Each motor of our quadcopter stands on a saddle on top of the arm, a 36 mm carbon tube. This part closes the clamp from below, and on the two rear arms it also carries the spray nozzles. One design for all four arms, please; that makes 4,000 a year.

Origin: where the motor's axis crosses the tube's; x along the tube. Four M4 screws come from below at x ±20, y ±23.5 and pull into the motor's base. The saddle ends 1 mm above the tube's axis. The nozzle bracket has a flat flange, 56 × 40 mm, that seats 30 mm below the axis with M3 screws from below at x ±22, y ±15.5.

The rotor lifts with up to 180 N and twists with 7.6 N·m; a dowel above helps against turning. Someone will knock the nozzles with 100 N sideways, 295 mm below the axis.

Lift goes through this cap: the motor pulls up on four screws, at most 45 N each above their preload, and the cap presses that into the tube. I use a half shell, 3 mm thick and 54 mm long, so that the load is spread over the carbon. It stops 1 mm below the axis. With the saddle's 1 mm there is always a gap, and the screws clamp the tube instead of closing metal on metal. Bosses of 10 mm carry the screws beside the shell.

The knock is the harder case for the nozzle bracket's feet. 100 N at 265 mm below them is 26.5 N·m, or about 380 N in each of two M3 screws. The feet are therefore solid columns, tapering to 7.4 mm at their ends, that grow out of the shell down to 30 mm below the axis, joined along the tube by 3.6 mm ribs and tapped 7 mm deep.

Die-cast A380 gives shell, columns and ribs in one piece. Holes and threads follow in a jig, and front arms simply leave the four M3 threads empty.

CAD program (build123d, mm):

```python
"""Clamp cap."""

import math
from functools import cache
from build123d import *

DRAFT = 1
DIE_DRAFT = 2
CLEAR = {3: 3.4, 4: 4.5, 5: 5.5, 6: 6.2}  # clearance holes
PITCH = {2.5: 0.45, 3: 0.5, 4: 0.7, 5: 0.8, 6: 1}
TUBE_D = 36
MOUNT_L, MOUNT_HALF, MOUNT_GAP, MOUNT_SCREW, MOUNT_BOSS_D = 54, 21, 1, (20, 23.5), 10
CAP_SEAT, CAP_FOOT, CAP_FEET = -11, -30, (22, 15.5)


def tan(degrees):
    return math.tan(math.radians(degrees))


def corners(x, y):
    return [(-x, -y), (x, -y), (x, y), (-x, y)]


def outline(points, plane=Plane.XY, r=0):
    with BuildSketch(plane) as sketch:
        Polygon(*points, align=None)
        if r:
            fillet(sketch.vertices(), r)
    return sketch.sketch


def oblong(w, h, r=0, plane=Plane.XY, at=(0, 0)):
    return outline([(at[0] + x, at[1] + y) for x, y in corners(w / 2, h / 2)], plane, r)


def drafted(sketch, plane, length, angle):
    """A sketch on that plane, extruded, that narrows on its way by this angle."""
    with BuildPart() as prism:
        extrude(sketch, length, dir=plane.z_dir)
        draft([face for face in prism.faces() if abs(face.normal_at().dot(plane.z_dir)) < 0.5], plane, angle if length > 0 else -angle)
    return prism.part


def slab(w, h, z0, z1, at=(0, 0), r=0, draft=DRAFT, plane=Plane.XY):
    """A block, w x h at z0, that narrows toward z1 by its draft."""
    return drafted(oblong(w, h, r, plane.offset(z0), at), plane.offset(z0), z1 - z0, draft)


def peg(d, z0, z1, at=(0, 0), draft=DRAFT, plane=Plane.XY):
    """A round boss or pin, d across at z0, that narrows toward z1 by its draft."""
    foot = Plane(plane.from_local_coords((*at, z0)), x_dir=plane.x_dir, z_dir=plane.z_dir * (z1 - z0))
    return Solid.make_cone(d / 2, d / 2 - abs(z1 - z0) * tan(draft), abs(z1 - z0), foot) if draft else Solid.make_cylinder(d / 2, abs(z1 - z0), foot)


def rod(d, z0, z1, at=(0, 0), plane=Plane.XY):
    return peg(d, z0, z1, at, 0, plane)


def hole(at, along, d, depth, tap=0, thread=0):
    """A jig-drilled hole; with tap, d is left to the thread's size."""
    entry = {"at": list(Vector(at)), "along": list(Vector(along)), "d": round(tap - PITCH[tap], 1) if tap else d, "depth": depth}
    return entry | ({"tap": tap, "tap_depth": thread or depth} if tap else {})


def bores(holes):
    """What those holes take away, with the drill's point; threads at their major diameter."""
    cutters = []
    for h in holes:
        axis = Plane(h["at"], z_dir=h["along"])
        cutters += [rod(h.get("ream", h["d"]), -1, h["depth"], plane=axis), Solid.make_cone(h["d"] / 2, 0, 0.3 * h["d"], axis.offset(h["depth"]))]
        cutters += [rod(h["tap"], -1, h["tap_depth"], plane=axis)] if "tap" in h else []
    return cutters


def tube_seat(extra=0):
    return rod(TUBE_D + 2 * extra, -100, 100, plane=Plane.YZ)


CLAMP_CAP_HOLES = [*(hole((*at, -MOUNT_GAP), (0, 0, -1), CLEAR[4], -CAP_SEAT) for at in corners(*MOUNT_SCREW)), *(hole((*at, CAP_FOOT), (0, 0, 1), 0, 8.5, 3, 7) for at in corners(*CAP_FEET))]


@cache
def make_clamp_cap(drilled=True):
    with BuildPart() as cap:
        add(tube_seat(MOUNT_HALF - TUBE_D / 2))
        add(slab(MOUNT_L, 60, -MOUNT_GAP, CAP_FOOT), mode=Mode.INTERSECT)
        add([peg(MOUNT_BOSS_D, -MOUNT_GAP, CAP_SEAT, at, DIE_DRAFT) for at in corners(*MOUNT_SCREW)])
        for y in (-CAP_FEET[1], CAP_FEET[1]):
            add([peg(9.4, -MOUNT_GAP, CAP_FOOT, (x, y), DIE_DRAFT) for x in (-CAP_FEET[0], 0, CAP_FEET[0])] + [slab(2 * CAP_FEET[0], 3.6, -10, CAP_FOOT + 3, (0, y), draft=DIE_DRAFT)])
        add(tube_seat(), mode=Mode.SUBTRACT)
        if drilled:
            add(bores(CLAMP_CAP_HOLES), mode=Mode.SUBTRACT)
    return cap.part


result = make_clamp_cap()
```
